Four of these share the current of a 400 A, 380 V fuse link, standing in a square round its axis in a sand-filled 52 mm bore, so 200,000 are needed a year. Each joins two copper discs, 45 mm across, whose facing sides are 60.6 mm apart, give or take 0.4 mm; it is spot welded to them more than 13 mm from the axis, clear of 13 mm notches centred on the rim at the diagonals. It must carry 125 A for three hours, part at 160 A with the help of tin melted onto it, melt at 50,000 to 137,000 A²s on a short circuit, then hold its share of arcs against a 537 V peak, with at least 3 mm of sand between it and the bore.

Silver would do this well but costs too much at 200,000 a year, so it is 0.15 mm copper foil. The melting band asks for 0.71 to 1.17 mm² at the narrowest place. Three branches pinched to 1.7 mm give 0.77 mm², or about 59,000 A²s.

There are five rows of necks. Each arc then needs 107 V, or 5.4 mm of burnt foil at 20 V/mm, and the rows are at least 8 mm apart. The middle row is for the tin, where the ribbon is warmest.

Two 4 mm offsets, 14 mm either side of the middle, flex to take up the 0.4 mm and the heat growth. The branches are tied together across them. They also bring the ends in to 14 mm from the axis, so that 5.5 mm feet can turn outward on the discs. The feet's side edges overhang the notches by up to 1.6 mm, so the welds go further in.

A progressive die cuts and bends it; the necks are over ten times the foil's thickness, which punches cleanly.

The model, in CadQuery:

```python
"""Element, from the middle of its inner face: Y runs along the fuse link, Z outward from the link's axis, which is at Z = -18."""

import cadquery as cq

BODY_L = 68
GASKET_FITTED = 0.8
BOSS_H = 0.5
DISC_T = 5
BRANCHES = 3
FOIL_T, BEND_R = 0.15, 0.5
BRANCH_W, SLIT_W, NECK = 6, 2, 1.7
NECK_ROWS = (-20, -8, 0, 8, 20)
SLIT_L, TIE_L = 54, 4  # the branches are tied together across each offset
STEP_AT, STEP_H = 14, 4  # two offsets flex both ways, and take up growth with heat and the scatter of the lengths
FOOT = 5.5  # spot welded to the bare disc
PLATE_AT = BODY_L / 2 + GASKET_FITTED
BOSS_AT = PLATE_AT + BOSS_H
DISC_AT = BOSS_AT - DISC_T
BRANCH_PITCH = BRANCH_W + SLIT_W
ELEMENT_W = BRANCHES * BRANCH_PITCH - SLIT_W
NECK_HOLE_D = BRANCH_PITCH - NECK
SLIT_INNER, SLIT_OUTER = STEP_AT - TIE_L / 2, STEP_AT + TIE_L / 2
SLITS = [(-SLIT_L / 2, -SLIT_OUTER), (-SLIT_INNER, SLIT_INNER), (SLIT_OUTER, SLIT_L / 2)]
BEND_OUTER_R = BEND_R + FOIL_T

# half of the ribbon, from the middle over the offset to the foot's tip and back
element = (
    cq.Workplane("YZ")
    .moveTo(0, FOIL_T)
    .lineTo(STEP_AT + FOIL_T / 2 - BEND_OUTER_R, FOIL_T)
    .tangentArcPoint((BEND_OUTER_R, -BEND_OUTER_R))
    .lineTo(STEP_AT + FOIL_T / 2, FOIL_T - STEP_H + BEND_R)
    .tangentArcPoint((BEND_R, -BEND_R))
    .lineTo(DISC_AT - FOIL_T - BEND_R, FOIL_T - STEP_H)
    .tangentArcPoint((BEND_R, BEND_R))
    .lineTo(DISC_AT - FOIL_T, FOOT - STEP_H)
    .lineTo(DISC_AT, FOOT - STEP_H)
    .lineTo(DISC_AT, BEND_OUTER_R - STEP_H)
    .tangentArcPoint((-BEND_OUTER_R, -BEND_OUTER_R))
    .lineTo(STEP_AT - FOIL_T / 2 + BEND_OUTER_R, -STEP_H)
    .tangentArcPoint((-BEND_OUTER_R, BEND_OUTER_R))
    .lineTo(STEP_AT - FOIL_T / 2, -BEND_R)
    .tangentArcPoint((-BEND_R, BEND_R))
    .lineTo(0, 0)
    .close()
    .extrude(ELEMENT_W / 2, both=True)
    .mirror("XZ", union=True)
)

for start, end in SLITS:
    slits = (
        cq.Workplane("XY", origin=(0, (start + end) / 2, 0))
        .rarray(BRANCH_PITCH, 1, BRANCHES - 1, 1)
        .slot2D(end - start, SLIT_W, 90)
        .extrude(FOOT, both=True)
    )
    element = element.cut(slits)

neck_holes = (
    cq.Workplane("XY")
    .pushPoints([((i - BRANCHES / 2) * BRANCH_PITCH, y) for y in NECK_ROWS for i in range(BRANCHES + 1)])
    .circle(NECK_HOLE_D / 2)
    .extrude(FOOT, both=True)
)
element = element.cut(neck_holes)

result = element
```
